Two idlers guide a drive belt, each turning on a pair of ball bearings on a fixed 15 mm axle, and something must keep the two inner rings apart. The wheel is 28 mm wide, with a 7 mm wide bearing flush in each face and a 24 mm bore between them; the inner rings reach out to 19.2 mm diameter, and the outer rings begin just beyond. The belt's load passes through the bearings, so only small side forces arrive here, in a dry and dusty hall; 600 are needed a year.

Length is the size that counts: 28 − 2 x 7 = 14 mm. If the piece were shorter, a side force could push the inner rings toward each other and load the balls sideways.

The outside is 19 mm. That covers nearly the whole face of each inner ring, stays off the turning outer ring, and leaves 2.5 mm to the wheel's bore. The inside is 15.2 mm, so it slides over the axle with 0.1 mm all round and needs no fit.

It is turned from C45 bar and faced to length. Tumbling takes off the burrs, which would otherwise hold a ring off its seat, and blackening protects it without adding noticeable thickness.

The part in build123d (millimetres):

```python
"""Idler sleeve."""

from functools import cache
from build123d import *

CUT = Mode.SUBTRACT
BEARING_W = 7
AXLE_HEAD_D = 19
SLEEVE_BORE = 15.2
IDLER_W = 28


def moved(places, inner):
    return [place * one for place in places for one in inner]


def rod(d, span, places=None, mode=Mode.ADD):
    with Locations(*moved(places or [Location()], [Pos(0, 0, sum(span) / 2)])):
        Cylinder(d / 2, max(span) - min(span), mode=mode)


def sleeve(length):
    """Bears on the inner rings of 6902 bearings."""
    with BuildPart() as spacer:
        rod(AXLE_HEAD_D, (0, length))
        rod(SLEEVE_BORE, (0, length), mode=CUT)
    return spacer.part


@cache
def make_idler_sleeve():
    return sleeve(IDLER_W - 2 * BEARING_W)


result = make_idler_sleeve()
```
